A robot's leg is screwed to its servo with four M2 pan heads, 4 mm across and 1.6 mm high, on an 11 mm circle, at 45°, 135°, 225° and 315°. They need a cover that fingers can't catch on and that comes off for repair without removing other parts.

It sits on the flat face of the leg, a plate 3.04 mm thick. Datum: the hip axis at that face. The plate has two slots, 5.4 x 2.2 mm, centred 7.9 mm from the axis at 90° and 270°, long side along the tangent. Behind the plate a disc 15 mm across fills the middle, and screw heads pass 1.5 mm behind it near the slots. A tyre passes 12.5 mm from the axis.

A coloured bar is glued on top, with two 1.9 mm pegs, 1.8 mm long, at +5.7 and −3.3 mm on the 0° line. The only loads are knocks and prising. Quantity: 6,000 a year.

Screws would need covering in turn, so the cap snaps on. It is an ABS moulding, 22 mm across and 3 mm high: 1.6 mm for the screw heads, 0.2 mm of air and a 1.2 mm roof.

Two hooks, 3.1 mm wide and 1.15 mm thick, pass through the slots and catch under the plate with barbs 0.35 mm past its edge. Bending that far over about 5 mm strains them by 1.5 x 1.15 x 0.35 / 5.1² = 2.3%, which ABS takes on the few occasions it is removed, if the hooks' roots are rounded. Sharp corners at the roof can double the strain there and start a crack, so each root has a 0.5 mm radius at the front and back. The barbs' upper faces slope, so the cap lets go when prised. The hooks end 1 mm behind the plate, short of the passing screw heads.

The skirt is open in front of each hook. The mould's slides form the barbs through these gaps, and a blade fits in them later. Two 2 mm holes take the bar's pegs. Over 82° the rim is set back by 0.7 mm.

The model, in build123d:

```python
"""Hip cap."""

import math
from build123d import *

DRAFT = 1
INNER_EDGE = 0.5
LINK_T = 3.04
CAP_D = 22
CAP_H = 3
CAP_WALL = 1.2
CAP_NOTCH = (82, 0.7)
HOOK = (3.1, 1.15)
HOOK_R = 9
HOOK_BARB = 0.4
HOOK_ROOT_R = 0.5
BAR_SHIFT = 1.2
BAR_PEG_D, BAR_PEG_PITCH = 2, 9
UP = (Align.CENTER, Align.CENTER, Align.MIN)


def lean(height, angle=DRAFT):
    return abs(height) * math.tan(math.radians(angle))


def oblong(w, h, r, x=0, y=0):
    return [(x + i * w / 2, y + j * h / 2, r) for i, j in ((-1, -1), (1, -1), (1, 1), (-1, 1))]


def outline(corners, z=0, inset=0):
    """A sketch at height z with rounded corners, its sides moved inward by inset: one number, or one for each side."""
    count = len(corners)
    insets = inset if isinstance(inset, list) else [inset] * count
    points = [Vector(c[0], c[1], z) for c in corners]
    ways = [(points[(k + 1) % count] - p).normalized() for k, p in enumerate(points)]
    bends = []
    for k, point in enumerate(points):
        before, after = ways[k - 1], ways[k]
        turn = math.atan2(before.cross(after).Z, before.dot(after))
        point += (after * insets[k - 1] - before * insets[k]) / math.sin(turn)
        r = corners[k][2] and max(corners[k][2] - math.copysign(1, turn) * (insets[k - 1] + insets[k]) / 2, 0.3)
        reach, bulge = r * math.tan(abs(turn) / 2), r / math.cos(turn / 2) - r
        bends.append((point - before * reach, point + (after - before).normalized() * bulge, point + after * reach))
    edges = []
    for (start, middle, end), following in zip(bends, bends[1:] + bends[:1]):
        if (end - start).length > 1e-5:
            edges.append(Edge.make_three_point_arc(start, middle, end))
        if (following[0] - end).length > 1e-5:
            edges.append(Edge.make_line(end, following[0]))
    return Face(Wire(edges))


def drafted(corners, z0, z1, inset=0, edge=0, angle=DRAFT):
    """The sections of a wall that leans inward from z0 to z1, and ends in a bevel of that width."""
    top = inset + lean(z1 - z0, angle)
    if not edge:
        return [outline(corners, z0, inset), outline(corners, z1, top)]
    return [outline(corners, z0, inset), outline(corners, z1 - math.copysign(edge, z1 - z0), top), outline(corners, z1, top + edge)]


def half_section(points):
    """A sketch to revolve about Z, from (radius, z) or (radius, z, fillet)."""
    return Plane.XZ * outline([(*p, 0)[:3] for p in points])


def ring(bore, outside, z0, z1):
    return half_section([(bore / 2, z0), (outside / 2, z0), (outside / 2, z1), (bore / 2, z1)])


BAR_PEGS = [(BAR_SHIFT + way * BAR_PEG_PITCH / 2, 0) for way in (1, -1)]

r, roof = CAP_D / 2, CAP_H - CAP_WALL
with BuildPart() as cap:
    revolve(half_section([(r - 1.7, 0), (r, 0), (r - lean(CAP_H), CAP_H, 0.6), (0, CAP_H), (0, roof), (r - 1.75, roof, INNER_EDGE)]))
    revolve(Rot(0, 0, -CAP_NOTCH[0] / 2) * ring(CAP_D - 2 * CAP_NOTCH[1], CAP_D + 1, 0, CAP_H), revolution_arc=CAP_NOTCH[0], mode=Mode.SUBTRACT)  # set back over the thigh
    # the skirt is open in front of each hook, for the mould's slide and for a blade that prises the cap off
    with GridLocations(0, CAP_D, 1, 2):
        Box(HOOK[0] + 1.2, 2 * (r - HOOK_R + HOOK[1]), roof, align=UP, mode=Mode.SUBTRACT)
    barb = [(HOOK_R - 0.3, -LINK_T - 1, 0), (HOOK_R - 0.15, -LINK_T - 1, 0), (HOOK_R + HOOK_BARB - 0.05, -LINK_T - 0.25, 0), (HOOK_R - 0.3, 0.2 - LINK_T, 0)]
    # rounds the hook's root at front and back, where it bends; sunk a hair into hook and roof
    back, top = HOOK_R - HOOK[1], roof + 0.01
    root = [(back + 0.02, roof - 0.8, 0), (HOOK_R - 0.02, roof - 0.8, 0), (HOOK_R, top, HOOK_ROOT_R), (HOOK_R + 1, top, 0),
            (HOOK_R + 1, roof + 0.5, 0), (back - 1, roof + 0.5, 0), (back - 1, top, 0), (back, top, HOOK_ROOT_R)]
    for turn in (Rot(0, 0, 0), Rot(0, 0, 180)):
        loft([turn * s for s in drafted(oblong(*HOOK, 0, 0, HOOK_R - HOOK[1] / 2), roof, -LINK_T - 1)], ruled=True)
        extrude(turn * (Plane.YZ * outline(barb)), HOOK[0] / 2 - 0.15, both=True)
        extrude(turn * (Plane.YZ * outline(root)), HOOK[0] / 2 - 0.02, both=True)
    with Locations(*BAR_PEGS):
        Hole(BAR_PEG_D / 2)

result = cap.part
```
